An aluminium piston 15.6 mm across must not touch the hard-anodised 16 mm bore that it runs in at up to 0.5 m/s. It has a groove for a guide ring, 2.2 mm wide with a 14 mm root, between two seals, and the ring has to go on over the full piston diameter by hand. Side force per ring stays under 5 N, grease is put in once for life, the temperature runs from -10 to 60 °C, and 40,000 rings are needed yearly.

With under 5 N on it, the ring needs low friction more than strength, so it is moulded in PA6, which runs well on a greased hard-anodised wall.

It is 14 mm inside, 15.8 mm outside and 2 mm wide. That puts it 0.1 mm proud of the piston all round, so it touches the bore before the metal can, and leaves 0.2 mm of side play in the groove.

A 1.2 mm split lets it spring open over the piston. The split also absorbs swelling: nylon takes up moisture, and 1 % growth on a 47 mm circumference closes the gap by only about 0.5 mm. The mould is gated opposite the split, so the two flows end at the gap and leave no weld line.

The part in build123d (millimetres):

```python
"""Wear ring."""

from build123d import *

BORE_D = 16  # honed, then closed 0.025 by hard anodising
WEAR_ROOT_D = 14
WEAR_RING_W = 2
WEAR_RING_FIT = 0.2
WEAR_RING_SPLIT = 1.2


def turned(*points):
    """Half section of a round piece through (diameter, z) points, to revolve about Z."""
    with BuildSketch(Plane.XZ) as half:
        with BuildLine():
            Polyline(*[(d / 2, z) for d, z in points], close=True)
        make_face()
    return half.sketch


def band(inner_d, outer_d, z, width):
    """Half section of a plain ring or groove that starts at z."""
    return turned((inner_d, z), (outer_d, z), (outer_d, z + width), (inner_d, z + width))


with BuildPart() as ring:
    revolve(band(WEAR_ROOT_D, BORE_D - WEAR_RING_FIT, 0, WEAR_RING_W), Axis.Z)
    Box(BORE_D, WEAR_RING_SPLIT, WEAR_RING_W, align=(Align.MIN, Align.CENTER, Align.MIN), mode=Mode.SUBTRACT)

result = ring.part
```
